Each side leg of a pallet robot needs a top that ties its walls together and carries a removable deck.

Datum: x outward from the robot's middle, y rearward from the drive axle.
- Walls below, all level at the top: inner wall x = 329 to 335, outer wall's outside x = 555. Cross ribs at y = ±335 to ±341, posts at y = -180 to -120.
- The outer wall's corners are cut off at 45 degrees, from (555, ±484) to (476, ±563); from there it runs along y = ±563 to the inner wall.
- The 6 mm top plate of the robot's centre is butt welded to this top's inner edge, at x = 325 from y = -563 to -330. It lies 2 mm lower.
- M5 deck screws at (572, 0), (572, ±353), (495, ±515), (333, ±548) and (333, ±77). Under the last four the inner wall has notches, 14 mm wide and 6 mm deep, for the screws' tips.
- Two controllers, 154 x 80 mm, lift out upward at (435, 150) and (435, 286).
- A 20 mm square bar, 214 mm long, is lowered in at y = -37 between x = 335 and 550.
- Deck load: 4.9 kN a leg.
- Right and left legs are mirror images; 600 a year.

One flat plate can tie the walls, hold the deck's threads and leave the leg open for service. I cut it by laser from 6 mm S355, tap it, chamfer its edges, then weld and coat it with the frame. Six millimetres gives M5 screws seven turns of thread.

Three deck screws lie outside the outer wall, so the plate runs out to x = 582 there. That leaves 10 mm beyond the screws' centres.

Solid bands stay over the ribs and the posts, where the plate is held up. Between them are windows. The one from y = 100 to 329 is 197 mm wide and lets both controllers out. The one over the wheel reaches x = 550, and a small opening beside it reaches back to x = 335. Together they let the bar down at its full length.

The threads go right through, so the same plate, turned over, serves the other leg.

The part in build123d (millimetres):

```python
"""Leg top frame."""

from build123d import *

SIDES = (1, -1)  # rear, front
CORE_X, CORE_Y, CORE_CUT = 555, 563, 79  # outside of the steel body, and its cut corners
PLATE_T = 6
BENT_T = 5
LEG_X = 329
LEG_IN = LEG_X + PLATE_T
SKIN_IN = CORE_X - BENT_T
TOP_FRAME_X = 325
RIB_Y = 335
DECK_WAIST = 584
SIDE_DECK_SCREWS = [(572, 0)] + [(x, e * y) for x, y in ((495, 515), (333, 548), (572, 353), (333, 77)) for e in SIDES]
TAPER_Y = (360, 416)  # the plate's wide part ends 4 mm past the first
ROCKER_Y = -150
POST_W = 60
STOP_BAR_Y = -37


def both_ways(half):
    """An outline that is symmetric about y = 0, from its half."""
    return [*half, *((x, -y) for x, y in reversed(half))]


def outline(points, mode=Mode.ADD):
    """A polygon in the open sketch, always counter-clockwise."""
    area = sum(a[0] * b[1] - b[0] * a[1] for a, b in zip(points, [*points[1:], points[0]]))
    Polygon(*(points if area > 0 else points[::-1]), align=None, mode=mode)


def rect(x0, x1, y0, y1, r=0, mode=Mode.ADD):
    with Locations(((x0 + x1) / 2, (y0 + y1) / 2)):
        if r:
            RectangleRounded(abs(x1 - x0), abs(y1 - y0), r, mode=mode)
        else:
            Rectangle(abs(x1 - x0), abs(y1 - y0), mode=mode)


def holes(points, d):
    with Locations(*points):
        Circle(d / 2, mode=Mode.SUBTRACT)


with BuildPart() as top:
    with BuildSketch():
        eave = DECK_WAIST - 2
        outline(both_ways([(eave, TAPER_Y[0] + 4), (CORE_X, TAPER_Y[0] + 4), (CORE_X, CORE_Y - CORE_CUT), (CORE_X - CORE_CUT, CORE_Y), (TOP_FRAME_X, CORE_Y)]))
        rect(LEG_IN + 10, SKIN_IN, ROCKER_Y + POST_W / 2 + 5, 85, 6, Mode.SUBTRACT)
        rect(LEG_IN, LEG_IN + 30, STOP_BAR_Y - 18, STOP_BAR_Y + 18, 6, Mode.SUBTRACT)
        rect(LEG_IN + 10, SKIN_IN - 8, 10 - RIB_Y, ROCKER_Y - POST_W / 2 - 5, 10, Mode.SUBTRACT)
        rect(LEG_IN + 10, SKIN_IN - 8, 100, RIB_Y - 6, 6, Mode.SUBTRACT)
        for e in SIDES:
            rect(LEG_IN + 10, SKIN_IN - 14, e * (RIB_Y + 24), e * 500, 16, Mode.SUBTRACT)
        holes(SIDE_DECK_SCREWS, 5)
    extrude(amount=PLATE_T)

result = top.part
```
